- Cover over the battery bay of a small aircraft, taken off at every battery change.
- Datum: wing trailing edge on the middle plane; y forward, z up.
- The fuselage opening runs from y = 332.2 to 498.8 and down to z = −12.8 on both sides. Its lower corners have a radius of 2 mm.
- The fuselage there is a smooth arch about 190 mm wide, with its top at z = 75 behind and 68 in front. The cover continues its surface.
- A threaded M3 insert sits behind each side at y = 415, z = 0.
- A separate band is glued on to cover the front seam.
- Load: airflow at 25 m/s, about 13 N of suction; knocks and careless stacking.
- Sun and dust. 200 a year, plus spares.

The cover is a large curved sheet with hardly any load, and it will get lost or cracked, so it must be cheap to replace. I vacuum-form it in ASA, to a wall of 1.2 mm, then drill and paint it.

It runs from y = 333 to 498 and down to z = −12. That leaves a 0.8 mm gap along the edges, enough for paint and for the spread of formed parts. The four lower corners are rounded to 2 mm, like the opening's, and so keep at least the same gap. Sharp ones would have only 0.3 mm there.

One screw on each side is plenty for 13 N, and two screws keep a battery change short. Both sit low on the flanks, near the free edges that would otherwise spread. Their holes are 3.4 mm and square to the surface, so the heads lie flat. The arch stiffens the sheet, so it has no ribs or flanges, and nothing projects inward to catch on the battery.

The model, in CadQuery:

```python
"""Battery hatch."""

import cadquery as cq
from math import cos, pi, radians, sin, tan

SIDES = 1, -1
SHELL = 1.2
HULL = ((-850, 24, -5, 44, 20, 2, 2), (-750, 31, -19, 45, 13, 2.1, 2.1), (-600, 38, -36, 41, 4, 2.3, 2.3), (-480, 45, -52, 36, -3, 2.7, 2.5), (-330, 60, -89, 27, -12, 3.6, 2.8),
        (-185, 75, -137, 23, -21, 4.2, 3.1), (0, 91, -183, 38, -38, 2.5, 3.2), (150, 95, -192, 62, -42, 2.3, 3.2), (320, 95, -188, 75, -40, 2.2, 3.2), (480, 94, -172, 69, -36, 2.2, 3.1),
        (620, 87, -146, 65, -27, 2.2, 2.9), (740, 74, -108, 60, -16, 2.1, 2.4), (840, 54, -55, 48, -4, 2, 2))
SEAM_DRAFT = 1.5  # of each half
HATCH = (333, 498)
HATCH_SILL = -12
TRIM_RADIUS = 2  # of the lower corners, as in the opening
HATCH_SCREW = (415, 0)


def slope(angle):
    return tan(radians(angle))


def last_at(values, limit):
    """Index of the last of these rising values that is not above the limit."""
    return sum(v <= limit for v in values) - 1


def closed(*edges):
    """A wire of these edges; the gap from each to the next is a straight line."""
    gaps = [cq.Edge.makeLine(a.endPoint(), b.startPoint()) for a, b in zip(edges, edges[1:] + edges[:1]) if (a.endPoint() - b.startPoint()).Length > 1e-5]
    return cq.Wire.assembleEdges([*edges, *gaps])


def curve(points):
    return cq.Edge.makeSpline(list(points), parameters=list(range(len(points))), scale=False)


def hull_row(y):
    """Half width, bottom, top, widest line and fullness at a station."""
    k = min(max(last_at([r[0] for r in HULL], y), 0), len(HULL) - 2)
    rate = lambda i, j: (HULL[min(i + 1, len(HULL) - 1)][j] - HULL[max(i - 1, 0)][j]) / (HULL[min(i + 1, len(HULL) - 1)][0] - HULL[max(i - 1, 0)][0])
    h = HULL[k + 1][0] - HULL[k][0]
    t = (y - HULL[k][0]) / h
    return [(1 + 2 * t) * (1 - t) ** 2 * HULL[k][j] + t * (1 - t) ** 2 * h * rate(k, j) + t * t * (3 - 2 * t) * HULL[k + 1][j] + t * t * (t - 1) * h * rate(k + 1, j) for j in range(1, 7)]


def hull_x(y, z):
    half, bottom, top, mid, above, below = hull_row(y)
    n, reach = (above, top - mid) if z > mid else (below, mid - bottom)
    x = 0
    for _ in range(5):
        x = half * max(1 - abs((z - mid) / (reach - x * slope(SEAM_DRAFT))) ** n, 0) ** (1 / n)
    return x


def hull_points(y, inset=0.0, count=24):
    """The right half of a section, from the top down, at even steps."""
    half, bottom, top, mid, above, below = hull_row(y)
    fine = []
    for k in range(481):
        s, c = sin(pi * k / 480), cos(pi * k / 480)
        n, reach = (above, top - mid - inset) if c > 0 else (below, mid - bottom - inset)
        r = (abs(s) ** n + abs(c) ** n) ** (-1 / n)
        x = (half - inset) * r * s
        fine.append(cq.Vector(x, y, mid + (reach - x * slope(SEAM_DRAFT)) * r * c))
    run = [0]
    for a, b in zip(fine, fine[1:]):
        run.append(run[-1] + (b - a).Length)
    points = [fine[0]]
    for k in range(1, count):
        s = run[-1] * k / count
        i = last_at(run, s)
        points.append(fine[i] + (fine[i + 1] - fine[i]) * ((s - run[i]) / (run[i + 1] - run[i])))
    return [*points, fine[-1]]


def hull_stations(y0, y1, step=30):
    count = max(round((y1 - y0) / step), 3)
    return [y0 + (y1 - y0) * k / count for k in range(count + 1)]


def arch_points(y, inset):
    points = hull_points(y, inset)[:15]
    return [cq.Vector(-p.x, p.y, p.z) for p in points[:0:-1]] + points


def hull_arch(y0, y1, outer, inner):
    """The upper part of the shell between two depths."""
    return cq.Solid.makeLoft([closed(curve(arch_points(y, outer)), curve(arch_points(y, inner)[::-1])) for y in hull_stations(y0, y1)])


def on_hull(side, y, z):
    """A plane on the outside, facing square to it."""
    return cq.Plane(
        origin=(side * hull_x(y, z), y, z),
        normal=(2 * side, hull_x(y - 1, z) - hull_x(y + 1, z), hull_x(y, z - 1) - hull_x(y, z + 1)),
    )


def hatch_screw_place(side):
    return on_hull(side, *HATCH_SCREW)


# the outline's upper corners lie above the cover
outline = (
    cq.Workplane("XY")
    .box(220, HATCH[1] - HATCH[0], 100 - HATCH_SILL)
    .edges("|X")
    .fillet(TRIM_RADIUS)
    .translate((0, sum(HATCH) / 2, (HATCH_SILL + 100) / 2))
)

hatch = cq.Workplane(obj=hull_arch(HATCH[0] - 10, HATCH[1] + 10, 0, SHELL)).intersect(outline)
for side in SIDES:
    hatch = hatch.cut(cq.Workplane(hatch_screw_place(side)).workplane(offset=3).circle(3.4 / 2).extrude(-8))

result = hatch
```
